- The tie rod of a hand clamp that holds a camera column. Distances run from the fixed jaw's front face.
- Fixed jaw: aluminium, 13.4 mm thick, with an M5 thread right through. The rod must never unscrew from it.
- Sliding jaw: 6.6 mm clearance hole.
- Knob: its rear face stands at 39.1 mm with the clamp shut and at 47.1 mm fully open. Its M6 thread lies 7.5 to 17.5 mm in from that face, and a 10.5 mm recess follows.
- An 8 mm keeper washer on the rod's end, held by an M2.5 screw, must stop the knob at fully open.
- Pull: 2.3 kN when the column is pushed.
- Dry rooms; 60 a year.

Length follows from the open stop: 47.1 + 17.5 = 64.6 mm puts the keeper on the recess's floor just as the jaw is fully open. The last 20 mm carry the M6 thread, which covers the knob's travel from shut to open. An M2.5 thread, 6 mm deep in the nose, takes the keeper's screw.

At the fixed end an M5 tail, 12 mm long, draws the 6 mm body's shoulder against the jaw. That seat and high-strength threadlocker stop it from unscrewing with the knob. A 3.8 mm relief lets the shoulder seat fully. It is also the weakest section: 2,300 N / 11.3 mm² = 203 MPa.

42CrMo4, quenched and tempered to 32 HRC, stands that with room for the clamping force. The middle stays as drawn 6 mm bar; only the ends are turned and threaded, close to the collet. The finish is black.

The model, in build123d:

```python
"""Clamp stud. An M5 tail seats its shoulder on the rear jaw, in high-strength threadlocker; the knob runs on the M6 end."""

import math
from build123d import *

LEAD_IN = 0.5
TAP_DRILL = {2.5: 2.05, 3: 2.5, 4: 3.3, 5: 4.2, 6: 5.1, 6.35: 5.1, 9.525: 8}
CLAMP_W = 56
JAW_Y = 9.5
JAW_OPEN, JAW_TRAVEL = 1.5, 8
WASHER_T = 1.6
KNOB_FLOOR = 17.5
KNOB_Y = -(CLAMP_W / 2 + JAW_OPEN + WASHER_T)
STUD_D = 6
STUD_TAIL_D = 5
STUD_TAIL = 12
STUD_RELIEF = (3.8, 1.6)
STUD_L = JAW_Y - KNOB_Y + KNOB_FLOOR + JAW_TRAVEL - JAW_OPEN
STUD_TAP, STUD_DRILL = 6, 7.5
DOWN = (Align.CENTER, Align.CENTER, Align.MAX)


def section(*points):
    """A half section in radius and height, to revolve about z."""
    with BuildSketch(Plane.XZ) as half:
        Polygon(*points, align=None)
    return half.sketch


def drilled(d, depth, thread=0, thread_depth=0):
    """A blind hole down from the origin, with its drill point, and its thread at the major diameter."""
    with BuildPart() as hole:
        revolve(section((0, 0), (0, -depth - d / 2 / math.tan(math.radians(70))), (d / 2, -depth), (d / 2, 0)), Axis.Z)
        if thread:
            Cylinder(thread / 2, thread_depth, align=DOWN)
    return hole.part


def tapped(size, thread_depth, depth):
    return drilled(TAP_DRILL[size], depth, size, thread_depth)


r, tail, (relief_d, relief) = STUD_D / 2, STUD_TAIL_D / 2, STUD_RELIEF
with BuildPart() as stud:
    revolve(section((0, -STUD_TAIL), (tail - LEAD_IN, -STUD_TAIL), (tail, LEAD_IN - STUD_TAIL), (tail, -relief), (relief_d / 2, -relief),
                    (relief_d / 2, 0), (r, 0), (r, STUD_L - LEAD_IN), (r - LEAD_IN, STUD_L), (0, STUD_L)), Axis.Z)
    with Locations((0, 0, STUD_L)):
        add(tapped(2.5, STUD_TAP, STUD_DRILL), mode=Mode.SUBTRACT)

result = stud.part
```
